A robot's pedestal has a hand opening in its wall through which fitters reach the cables. It needs a cover that keeps paper dust and fingers out.

- The opening is 400 mm wide and 300 mm high, with 15 mm corner radii, in a flat painted steel wall.
- Six M6 threads surround it. From the opening's centre they lie at ±212 mm across, and at -162, 0 and +162 mm in height.
- Someone may lean on the middle with 300 N; the cover must not stay bent.
- It comes off only for service, from outside, with a hex key.
- It must match the wall. Indoors.
- Quantity: 400 a year.

A flat sheet does this job without a frame or hinge, since it is rarely opened. It is laser-cut from S235 and takes the same paint as the wall.

At 450 x 350 mm it laps the opening by 25 mm on every side. That leaves 13 mm from each screw's centre to the edge. The holes are 6.6 mm, which gives the M6 screws some play for paint and for the wall's own tolerance.

Thickness follows from the person leaning on it. Taken as a strip 300 mm wide across the 300 mm height, 300 N in the middle gives 300 × 300 / 4 = 22,500 N mm. On 3 mm sheet that is 50 MPa. On 1.5 mm it would be 200 MPa, close to the steel's yield, so 3 mm it is. The corners are rounded to 15 mm.

The part in CadQuery (millimetres):

```python
"""Pedestal hatch."""

import cadquery as cq

CLEAR = {3: 3.4, 4: 4.5, 5: 5.5, 6: 6.6, 8: 9, 10: 11, 12: 13.5, 16: 17.5, 20: 22}
MANHOLE = (400, 300)
MANHOLE_LAP = 25
MANHOLE_SHEET = 3
MANHOLE_SCREWS = [(x, y) for x in (-212, 212) for y in (-162, 0, 162)]
size = [side + 2 * MANHOLE_LAP for side in MANHOLE]
thickness = MANHOLE_SHEET
corner = 15

result = (
    cq.Workplane("XY")
    .rect(*size)
    .extrude(thickness)
    .edges("|Z")
    .fillet(corner)
    .faces(">Z")
    .workplane(origin=(0, 0, thickness))
    .pushPoints(MANHOLE_SCREWS)
    .hole(CLEAR[6])
)
```
